- Takes the swing motor's torque to a large gear in the base joint of a robot arm.
- Datum: the motor's flange face; the shaft points down.
- Motor shaft: 22 mm diameter, shoulder at 8 mm, end at 58 mm, 6 mm parallel key, M6 thread in the end.
- Mating gear: module 2, 98 teeth, 20° pressure angle, 120 mm from the motor's axis. Its teeth lie 92 to 108 mm below the datum.
- Room: it goes in with the motor, through a 110 mm bore and down a cast well that narrows to 100 mm. On the side away from the gear the well has a floor 120 mm below the datum; toward the gear a fixed ring lies 125 mm below it.
- 15.4 N m at peak, about 3,000 rpm, both directions, in grease.
- Teeth can't be ground after hardening. Together the pair may have 0.2 mm of backlash.
- 400 a year.

The centre distance settles the teeth: 2 × 120/2 − 98 = 22. At peak they carry 15.4/0.022 = 700 N. Over the mating gear's 16 mm that is about 700/(16 × 2 × 0.33) = 66 MPa at the root, easy for case-hardened 16MnCr5.

The gear lies well beyond the shaft's end, so the pinion is a 101 mm sleeve with its teeth at the far end. They are 18 mm wide and overlap the gear by 1 mm on each side. The neck behind them is 38 mm across, just under the 39 mm root circle, so the hob runs out freely.

The 22 mm bore grips 50 mm of shaft and is ground after hardening. Below it the bore opens to 29 mm, where a washer and an M6 screw pull on the step and clamp the sleeve against the shaft's shoulder. The step lies 3 mm beyond the shaft's end, so the screw always clamps. Each tooth is cut 0.1 mm thin to allow for distortion in hardening.

The model, in CadQuery:

```python
"""Pinion. z = 0 is its toothed end, 109 mm below the motor's flange face, and z points up to the motor.
GEAR_UNDER and J1_MOTOR_SEAT (the flange face) are heights from the robot's floor."""

import math
import cadquery as cq

LEAD = 0.5
KEY_WIDE, KEY_HIGH, KEY_SUNK = 6, 6, 3.5  # DIN 6885, by shaft


def polar(r, angle):
    return r * math.cos(math.radians(angle)), r * math.sin(math.radians(angle))


SERVO_SHAFT, SERVO_SHOULDER = 22, 8
J1_MODULE = 2
PINION_TEETH = 22
GEAR_UNDER = 250
GEAR_WIDE = 16
BACKLASH = 0.1
J1_MOTOR_SEAT = 358


def broken(profile):
    """A lathe profile whose corners (radius, level, size) are chamfered."""
    out = []
    for k, p in enumerate(profile):
        if len(p) == 2:
            out.append(p)
            continue
        for q in (profile[k - 1], profile[(k + 1) % len(profile)]):
            share = p[2] / math.dist(p[:2], q[:2])
            out.append((p[0] + (q[0] - p[0]) * share, p[1] + (q[1] - p[1]) * share))
    return out


PINION_UNDER, PINION_WIDE, PINION_TIP = GEAR_UNDER - 1, GEAR_WIDE + 2, J1_MODULE * (PINION_TEETH + 2) / 2
PINION_LONG, PINION_STEP = J1_MOTOR_SEAT - SERVO_SHOULDER - PINION_UNDER, 48  # its washer and screw lie inside, on the step
PINION = [(14.5, 0, LEAD), (PINION_TIP, 0, LEAD), (PINION_TIP, PINION_WIDE, LEAD), (19, PINION_WIDE), (19, PINION_LONG, LEAD), (SERVO_SHAFT / 2, PINION_LONG, LEAD),
          (SERVO_SHAFT / 2, PINION_STEP, LEAD), (14.5, PINION_STEP)]


def flank(module, teeth, r, backlash):
    """Half the angle of an involute tooth at radius r, in degrees."""
    pitch = module * teeth / 2
    press = math.acos(min(1, pitch * math.cos(math.radians(20)) / r))
    return math.degrees((math.pi * module / 2 - backlash) / (2 * pitch) + math.tan(math.radians(20)) - math.radians(20) - math.tan(press) + press)


def spur_outline(module, teeth, level):
    """A tooth points along +x; the tips stand just proud of the blank."""
    root = module * (teeth / 2 - 1.25)
    radii = [root + module * 2.3 * k / 5 for k in range(6)]
    outline = cq.Workplane("XY", origin=(0, 0, level))
    for k in range(teeth):
        a = 360 * k / teeth
        up, down = ([polar(r, a + s * flank(module, teeth, r, BACKLASH)) for r in radii] for s in (-1, 1))
        outline = outline.lineTo(*up[0]) if k else outline.moveTo(*up[0])
        outline = (
            outline.spline(up[1:], includeCurrent=True)
            .lineTo(*down[-1])
            .spline(down[-2::-1], includeCurrent=True)
        )
    return outline.close()


keyway_top = SERVO_SHAFT / 2 + KEY_HIGH - KEY_SUNK + 0.3
hub_keyway = cq.Workplane("XY").box(keyway_top, KEY_WIDE, PINION_LONG, centered=(False, True, False))

pinion = (
    cq.Workplane("XZ")
    .polyline(broken(PINION))
    .close()
    .revolve(360, (0, 0), (0, 1))
    .intersect(spur_outline(J1_MODULE, PINION_TEETH, -1).extrude(PINION_LONG + 2))
    .cut(hub_keyway)
)

result = pinion
```
